This part leads 9 l/s of gas and air from a fan to a flat burner on top of a boiler's heat exchanger, and holds the burner down. From the centre of the exchanger's top face, the burner plaque is 194 x 58 x 12 mm and lies on a 1.4 mm heat-resistant strip round the chamber's 184 x 48 opening, the flange below is 230 x 92 with M5 threads at (±106, ±22) and (-11, ±38), and the fan's foot is 51.2 up, with a 34 mm outlet at (-56, 0) and M5 screws 27 to either side of it along the length. Soft gaskets 2 mm thick seal both joints and must not be over-squeezed; the metal reaches 100 °C, and 100,000 a year are needed.

A closed, thin-walled shape at this volume suits die casting, in aluminium A380, with a 3 mm wall and draft toward the open underside. Only the fan's screw holes are tapped afterwards.

The underside has a pocket for the plaque. Its ledge overlaps the plaque by 5 mm all round and presses it onto its strip.

The roof is 48 mm high under the fan and slopes to 24 mm at the far end. The passage shrinks as mixture leaves through the plaque.

Bosses 1.6 mm high at all eight screws stop the 2 mm gaskets at 20% squeeze. The two fan threads are 10 mm deep in bosses that hang inside the hood. The holes end about 2.7 mm short of the boss ends, so mixture cannot leak along the screws.

CAD program (CadQuery, mm):

```python
"""Burner hood; z = 0 is the underside of its flange, 1.6 above the exchanger's top face."""

from math import radians, tan
import cadquery as cq

M5 = (5, 0.8, 4.2)
HEAT_X = -56
CHAMBER = (184, 48)
HEAT_FLANGE = (230, 92)
FLANGE_SCREWS = [(-106, -22), (-106, 22), (-11, 38), (106, 22), (106, -22), (-11, -38)]
GASKET_T, GASKET_GAP, STOP_D = 2, 1.6, 9  # a boss at each screw stops the squeeze at 20%
HOOD_FLANGE_T = 4
HOOD_WALL = 3
HOOD_HEIGHT = 48
HOOD_LOW = 24
PLAQUE, FAN_PORT_D, FAN_SCREW = (194, 58, 12), 34, 27
GAS_X = -112


def turned(*profile):
    """A solid of revolution about z, from (radius, z) corners."""
    return cq.Workplane("XZ").polyline(profile).close().revolve(360, (0, 0, 0), (0, 1, 0))


def post(d, z0, z1, draft=0):
    """A round boss or core pin, d across at z0, that narrows toward z1."""
    return turned((0, z0), (d / 2, z0), (d / 2 - abs(z1 - z0) * tan(radians(draft)), z1), (0, z1))


def prism(outline, z0, z1, draft=0):
    """An outline at z0, raised to z1 with draft."""
    return cq.Workplane("XY", origin=(0, 0, z0)).placeSketch(outline).extrude(z1 - z0, taper=draft)


def rounded(width, height, radius):
    return cq.Sketch().rect(width, height).vertices().fillet(radius)


def drilled(thread, length):
    """What a drill of 118 degrees and its tap take away, down from z = 0."""
    d, pitch, drill = thread
    r, depth = drill / 2, length + 2 * pitch
    return turned((0, 0), (d / 2, 0), (d / 2, -length), (r, -length), (r, -depth), (0, -depth - 0.6 * r))


def placed(body, points):
    """Copies of a body at (x, y) points."""
    shape = body.val()
    return cq.Workplane("XY").pushPoints(points).eachpoint(lambda loc: shape.moved(loc))


HOOD_PORT = (GAS_X - HEAT_X, 0)
FAN_SCREWS = [(HOOD_PORT[0] + x, 0) for x in (-FAN_SCREW, FAN_SCREW)]
PLAQUE_SEAT = PLAQUE[2] - (GASKET_T - GASKET_GAP) / 2


def hood_dome(inset):
    side = (
        cq.Workplane("XZ", origin=(0, 50, 0))
        .polyline([
            (-110, 0),
            (110, 0),
            (110, HOOD_LOW - 3 - inset),
            (-15, HOOD_HEIGHT - inset),
            (-110, HOOD_HEIGHT - inset),
        ])
        .close()
        .extrude(100)
        .edges("|Y")
        .edges(cq.selectors.NearestToPointSelector((-15, 0, HOOD_HEIGHT - inset)))
        .fillet(30)
    )
    outline = rounded(
        CHAMBER[0] + 2 * (HOOD_WALL - inset), CHAMBER[1] + 2 * (HOOD_WALL - inset), 10 - inset
    )
    return (
        prism(outline, PLAQUE_SEAT, HOOD_HEIGHT + 5, 2)
        .intersect(side)
        .faces(">Z")
        .edges("<X")
        .fillet(4.5 - inset)
    )


def hood_casting():
    flange = prism(rounded(*HEAT_FLANGE, 10), 0, HOOD_FLANGE_T, 1.5)
    skirt = rounded(PLAQUE[0] + 2 * HOOD_WALL + 1.6, PLAQUE[1] + 2 * HOOD_WALL + 1.6, 9)
    port = (
        cq.Workplane("XY", origin=(*HOOD_PORT, HOOD_HEIGHT))
        .circle(FAN_PORT_D / 2)
        .extrude(-5)
    )
    return (
        flange
        .union(prism(skirt, 0, PLAQUE_SEAT + HOOD_WALL, 2))
        .faces(">Z")
        .edges()
        .fillet(2)
        .union(hood_dome(0))
        .cut(prism(rounded(PLAQUE[0] + 2, PLAQUE[1] + 2, 6), 0, PLAQUE_SEAT, 3))
        .cut(hood_dome(HOOD_WALL))
        .union(placed(post(10, HOOD_HEIGHT - 1, HOOD_HEIGHT - 14, 3), FAN_SCREWS))
        .union(placed(post(STOP_D, HOOD_HEIGHT, HOOD_HEIGHT + GASKET_GAP, 3), FAN_SCREWS))
        .cut(port)
        .union(placed(post(STOP_D, 0, -GASKET_GAP, 3), FLANGE_SCREWS))
        .cut(placed(post(5.6, 0, HOOD_FLANGE_T, -3), FLANGE_SCREWS))
        .cut(placed(post(5.6, 0, -GASKET_GAP, -3), FLANGE_SCREWS))
    )


blank = hood_casting()
holes = placed(drilled(M5, 10), FAN_SCREWS).translate((0, 0, HOOD_HEIGHT + GASKET_GAP))

result = blank.cut(holes)
```
